Players lose track of which end of their small quadcopter is the back. I want a fin on the tail deck that shows it from across a room. It carries nothing else.

Put your origin at the front of the fin's foot, on the deck's centre line, with y to the rear and z up. The deck is flat and falls 16 degrees to the rear. It lies between the two rear rotor rings, whose walls stand 5 to 7 mm above it and meet 0.7 mm ahead of the origin. Between them it is 2.9 mm wide at the origin, 13 mm wide at y = 10, and ends at y = 24. Two holes of 1.8 mm go straight down through it at y = 3.2 and 6.6. The deck is 1 mm thick, with wires at least 4 mm below its underside. Stay below z = 17, so that the sensor dome ahead keeps its view.

Expect knocks in crashes from 1.5 m, and keep it light, since the weight is far behind the rotors' centre. Dry rooms only. 100,000 a year.

To be seen, the fin has to be large and bright. To suit a flying toy, it has to weigh almost nothing. I make a hollow wedge in ABS, injection moulded and sprayed silver.

The foot is cut to the deck's 16 degree slope. It is narrow in front and about 12 mm wide at the heel, over a length of about 21 mm, so it stays on the deck all the way and clears the rings' walls. The tightest place is the front, which is 1.9 mm wide in a gap of 2.9 mm. The ridge starts 4 mm up and climbs at 22 degrees to nearly 11 mm, well under the limit. That gives a clear rising shape from the side and a broad one from behind. The rings hide its foot from the side, but at the back over 8 mm of it still shows above them.

Two pegs of 1.6 mm drop into the deck's holes and place the fin while its glue sets. Their play still lets it turn about 4 degrees each way, which is 1.2 mm at the heel, so the heel has to be centred between the rings as it is glued. They are upright, not square to the sloping foot, so they follow the holes and the mould's opening direction. They reach 2.4 mm down, short of the wires. The front is solid round the pegs. From y = 8.6 back the fin is hollow and open below, with sides and back of about 1.2 mm, which saves weight and keeps sink marks off the painted sides there. The hollow's roof rises with the ridge, 1.2 mm under it. A level roof at z = 6.2 would leave a lump nearly 4 mm thick under the ridge's rear end, and the sides would sink there. The roof stops rising at z = 9, where the mould's core is down to 0.6 mm wide at its rear, so the thickest spot under the ridge's end is about 1.6 mm. The solid front is nearly 5 mm thick and will sink, but the rings hide most of its sides.

The part in build123d (millimetres):

```python
"""Tail fin. Its origin is the front of its foot, which lies on the sloping deck."""

import math
from build123d import *

DECK_Y, DECK_Z, DECK_SLOPE = 50.6, 36, 16  # where the fin's front stands on the craft, to the rear of its middle and above the floor, and the deck's slope; only the slope shapes the fin
FIN_ROWS = [(-8, 0, 1.1, 3.9, 6.4, 21.4), (1.5, 0.1, 0.9, 3, 4, 20.3), (11, 0.4, 0.7, 1.7, 0.5, 16.8)]  # z, front, half widths at front, middle and back, back
FIN_NOSE, FIN_RISE = 4, 22  # the ridge starts this high and climbs at this angle
FIN_ROOM = [(-8, 8.4, 2.3, 3.8, 5.1, 20.1), (1, 8.7, 1.6, 2.3, 2.7, 19.1), (9, 9, 0.8, 0.7, 0.3, 16.4)]
FIN_ROOF = 1.2  # left between the hollow and the ridge, so that the sides don't sink
FIN_PEGS, FIN_PEG_D, FIN_PEG_L = (3.2, 6.6), 1.6, 2.4
DOWN = (Align.CENTER, Align.CENTER, Align.MAX)


def slant(length, degrees):
    return length * math.tan(math.radians(degrees))


def level(z):
    return Plane.XY.offset(z)


def deck_plane():
    return Plane((0, DECK_Y, DECK_Z), x_dir=(1, 0, 0), z_dir=Vector(0, 0, 1).rotate(Axis.X, -DECK_SLOPE))


def fin_body(rows):
    with BuildPart() as body:
        for z, front, nose, middle, heel, back in rows:
            with BuildSketch(level(z)):
                with BuildLine():
                    sides = [ThreePointArc((way * nose, front), (way * middle, (front + back) / 2), (way * heel, back)) for way in (1, -1)]
                    Line(sides[0] @ 0, sides[1] @ 0)
                    Line(sides[0] @ 1, sides[1] @ 1)
                make_face()
        loft()
    return body.part


def fin_foot():
    return Plane((0, 0, 0), x_dir=(1, 0, 0), z_dir=deck_plane().z_dir)


def fin_ridge():
    return Plane((0, 0, FIN_NOSE), x_dir=(1, 0, 0), z_dir=Vector(0, 0, 1).rotate(Axis.X, FIN_RISE))


with BuildPart() as room:  # its roof rises with the ridge
    add(fin_body(FIN_ROOM))
    split(bisect_by=fin_ridge().offset(-FIN_ROOF), keep=Keep.BOTTOM)

with BuildPart() as fin:
    add(fin_body(FIN_ROWS))
    split(bisect_by=fin_ridge(), keep=Keep.BOTTOM)
    add(room.part, mode=Mode.SUBTRACT)
    split(bisect_by=fin_foot(), keep=Keep.TOP)
    with Locations([(0, y, 1 - slant(y, DECK_SLOPE)) for y in FIN_PEGS]):
        Cone(FIN_PEG_D / 2 - 0.08, FIN_PEG_D / 2, FIN_PEG_L + 1, align=DOWN)

result = fin.part
```
